This part joins a robot arm's base joint to the column it stands on. Below is a 190 mm square steel plate with M12 threads on a 152 mm square, an 8 mm dowel at (82, 48) from the centre and a 6 mm diamond pin opposite. Above, 54 mm over the plate, is the joint's hub: a 154 mm flange with a 112 mm spigot 6 mm long and a 6 mm pin at (0, 63). A split clamp, 184 mm across and between 39 and 67 mm up, grips hub and foot together; it needs a 154 mm flange 9 mm thick here, with a neck of 140 mm behind it. A cable gland stands 24 mm up in the middle. A hose guide is screwed flat to the plate's side at y = -95, from x = 37 outward, and rises 44 mm above the plate. A brake stop brings 1,580 N m of tilt, and the joint 1,534 N m of torque. 300 a year, in a packing hall.

The shape goes from a square sole to a round neck with a hollow for the cable. At 300 a year that suits a sand casting in A356: a core makes the hollow, and two set-ups mill the faces.

The sole is 22 mm thick with 1.5° of draft. The M12 heads are sunk 2 mm to give them a flat seat, and they stand just clear of the 182 mm neck. Under tilt the two far screws pull 1,580 / 0.171 / 2 = 4.6 kN each, well within an M12.

Left as cast, the sole's side at y = -95 has no gap to the hose guide, and a sand casting of this size can stray by 1 mm, which would hold the guide off the plate. So from x = 30 outward this side is milled back to 94 mm from the centre, together with the sole, which leaves the guide 1 mm. Nearer the middle it stays as cast, because the neck's flare reaches out to 94 mm there.

The hollow is 144 mm wide at the sole and narrows at 45° under the hub, which leaves metal behind the clamp's groove. There the ring is 140 mm outside and at most 112 inside, and sees 1,580,000 / 159,000 = 10 N/mm².

The socket is bored 7 mm deep for the 6 mm spigot, so the flanges meet before it bottoms. Dowel and pin holes are reamed.

CAD program (FreeCAD, mm):

```python
"""Foot."""

import FreeCAD as App
import Part
from FreeCAD import Vector
import math

SHOULDER_HEIGHT = 180  # foot to J2
CLEARANCE = {3: 3.4, 4: 4.5, 5: 5.5, 6: 6.6, 8: 9, 10: 11, 12: 13.5}
HEAD = {3: 5.5, 4: 7, 5: 8.5, 6: 10, 8: 13, 10: 16, 12: 18}  # ISO 4762
LEAD_IN = 0.5
SLIP = 0.04
DOWEL_SLIP = 0.02
CAST_STOCK = 3
DRILL_POINT = 118

OUTPUT_PROUD = 2  # output face ahead of the reducer's flange
SEAM = 1
SEAM_PIN_H = 4
PILOT = 6  # length of the centring spigot on the hub

# The large joint
flange_t = 20
hub = 154  # flange of the output hub, and of the link that is clamped to it
hub_t = 14
hub_spigot = 112
hub_pin = 6
lip = 7  # depth of the clamp's grip
clamp_lip = 6  # its thickness behind the link's flange
clamp = 184

z_out = -flange_t - OUTPUT_PROUD
z_hub = z_out - hub_t
neck = hub - 2 * lip
link_flange_t = lip + 2
seam_depth = link_flange_t + clamp_lip + SEAM / 2  # from the link's face to its shoulder

J1_BELOW = 90  # from the branch's axis to the mouth
FOOT, FOOT_T, FOOT_CORNER, FOOT_DRAFT, FOOT_NECK = 190, 22, 18, 1.5, 182
FOOT_BOLTS, FOOT_DOWEL = 152, 8  # M12 on this square
FOOT_PINS = (FOOT_BOLTS / 2 + 6, 48)
J1_Z = SHOULDER_HEIGHT - J1_BELOW
FOOT_H, FOOT_BORE = J1_Z + z_hub, 144
GUIDE_X, GUIDE_SIDE, CUTTER = 37, 94, 10  # where the hose guide starts; the sole's milled side beside it, from the centre; the cutter's radius

UP, DOWN = Vector(0, 0, 1), Vector(0, 0, -1)


def spin(outline):
    """Revolves an outline (radius, z) about the z axis."""
    points = [Vector(r, 0, z) for r, z in outline]
    face = Part.Face(Part.makePolygon(points + points[:1]))
    return face.revolve(Vector(0, 0, 0), UP, 360)


def ring(inside, outside, z0, z1):
    return [(inside / 2, z0), (outside / 2, z0), (outside / 2, z1), (inside / 2, z1)]


def reamed(mouth, way, d, depth):
    """A hole with its drill point; way: into the material. depth: of the full diameter."""
    r = d / 2
    point = r / math.tan(math.radians(DRILL_POINT / 2))
    tip = Part.makeCone(r, 0, point, mouth + way * depth, way)
    return Part.makeCylinder(r, depth, mouth, way).fuse(tip)


def counterbore(d, z, depth):
    """Outline of a bore with its lead-in, from a face at z down."""
    return [(0, z), (d / 2 + LEAD_IN, z), (d / 2, z - LEAD_IN), (d / 2, z - depth), (0, z - depth)]


def spigot_waste(d, outside, z0, z1):
    """What is cut away round a spigot that ends at z1."""
    return [(d / 2, z0), (outside / 2 + 1, z0), (outside / 2 + 1, z1), (d / 2 - LEAD_IN, z1), (d / 2, z1 - LEAD_IN)]


def rounded_square(size, corner, z):
    a, c = size / 2, size / 2 - corner
    return Part.Wire([
        Part.makeLine(Vector(a, -c, z), Vector(a, c, z)),
        Part.makeCircle(corner, Vector(c, c, z), UP, 0, 90),
        Part.makeLine(Vector(c, a, z), Vector(-c, a, z)),
        Part.makeCircle(corner, Vector(-c, c, z), UP, 90, 180),
        Part.makeLine(Vector(-a, c, z), Vector(-a, -c, z)),
        Part.makeCircle(corner, Vector(-c, -c, z), UP, 180, 270),
        Part.makeLine(Vector(-c, -a, z), Vector(c, -a, z)),
        Part.makeCircle(corner, Vector(c, -c, z), UP, 270, 360),
    ])


def foot_skin():
    r, shoulder = FOOT_NECK / 2, FOOT_H - seam_depth
    inset = FOOT_T * math.tan(math.radians(FOOT_DRAFT))
    sole = rounded_square(FOOT, FOOT_CORNER, 0)
    top = rounded_square(FOOT - 2 * inset, FOOT_CORNER - inset, FOOT_T)
    plate = Part.makeLoft([sole, top], True, True)

    barrel = spin([(0, FOOT_T), (r + 3, FOOT_T), (r, FOOT_T + 3), (r - 1, shoulder + 2), (hub / 2 + CAST_STOCK, shoulder + 3), (hub / 2 + CAST_STOCK - 0.5, FOOT_H), (0, FOOT_H)])
    flare = [e for e in barrel.Edges if abs(e.CenterOfMass.z - (FOOT_T + 3)) < 0.01]
    barrel = barrel.makeFillet(4, flare)
    return plate.fuse(barrel).removeSplitter()


def foot_room():
    """The cored hollow's side, from the sole up"""
    r = hub_spigot / 2 - CAST_STOCK
    return [(FOOT_BORE / 2, 0), (FOOT_BORE / 2, FOOT_T), (r, FOOT_T + FOOT_BORE / 2 - r), (r, FOOT_H)]


def guide_waste():
    """What is milled off the sole's side to clear the hose guide; the cutter runs out before the neck's flare."""
    x = GUIDE_X - 7 - CUTTER
    waste = Part.makeBox(FOOT - x, FOOT - GUIDE_SIDE, FOOT_T + 1, Vector(x, -FOOT, 0))
    corner = [e for e in waste.Edges if abs(e.CenterOfMass.x - x) < 0.01 and abs(e.CenterOfMass.y + GUIDE_SIDE) < 0.01]
    return waste.makeFillet(CUTTER, corner)


def seam_waste():
    """Socket, flange and groove of a cast link."""
    shoulder = FOOT_H - seam_depth
    return [
        spin(counterbore(hub_spigot, FOOT_H, PILOT + 1)),
        spin(spigot_waste(hub, clamp + 10, shoulder, FOOT_H)),
        # what is cut away behind the link's flange for the clamp's lip
        spin(ring(neck, hub + 2, shoulder, FOOT_H - link_flange_t)),
    ]


def foot_holes():
    holes = []
    for x in (-FOOT_BOLTS / 2, FOOT_BOLTS / 2):
        for y in (-FOOT_BOLTS / 2, FOOT_BOLTS / 2):
            holes.append(Part.makeCylinder(CLEARANCE[12] / 2, FOOT_T, Vector(x, y, 0)))
            holes.append(Part.makeCylinder((HEAD[12] + 1) / 2, 2, Vector(x, y, FOOT_T - 2)))

    # The dowel places the foot on the column; the diamond pin, opposite it, only sets its angle.
    x, y = FOOT_PINS
    holes.append(reamed(Vector(x, y, 0), UP, FOOT_DOWEL + DOWEL_SLIP, 12))
    holes.append(reamed(Vector(-x, -y, 0), UP, hub_pin + SLIP, SEAM_PIN_H + 1))

    # The spigot centres a link; this one pin only sets its angle.
    holes.append(reamed(Vector(0, (hub_spigot + neck) / 4, FOOT_H), DOWN, hub_pin + SLIP, SEAM_PIN_H + 1))
    return holes


piece = foot_skin()
room = spin([(0, 0), *foot_room(), (0, FOOT_H)])
for waste in [room, guide_waste(), *seam_waste(), *foot_holes()]:
    piece = piece.cut(waste)

result = piece.removeSplitter()
Part.show(result)
```
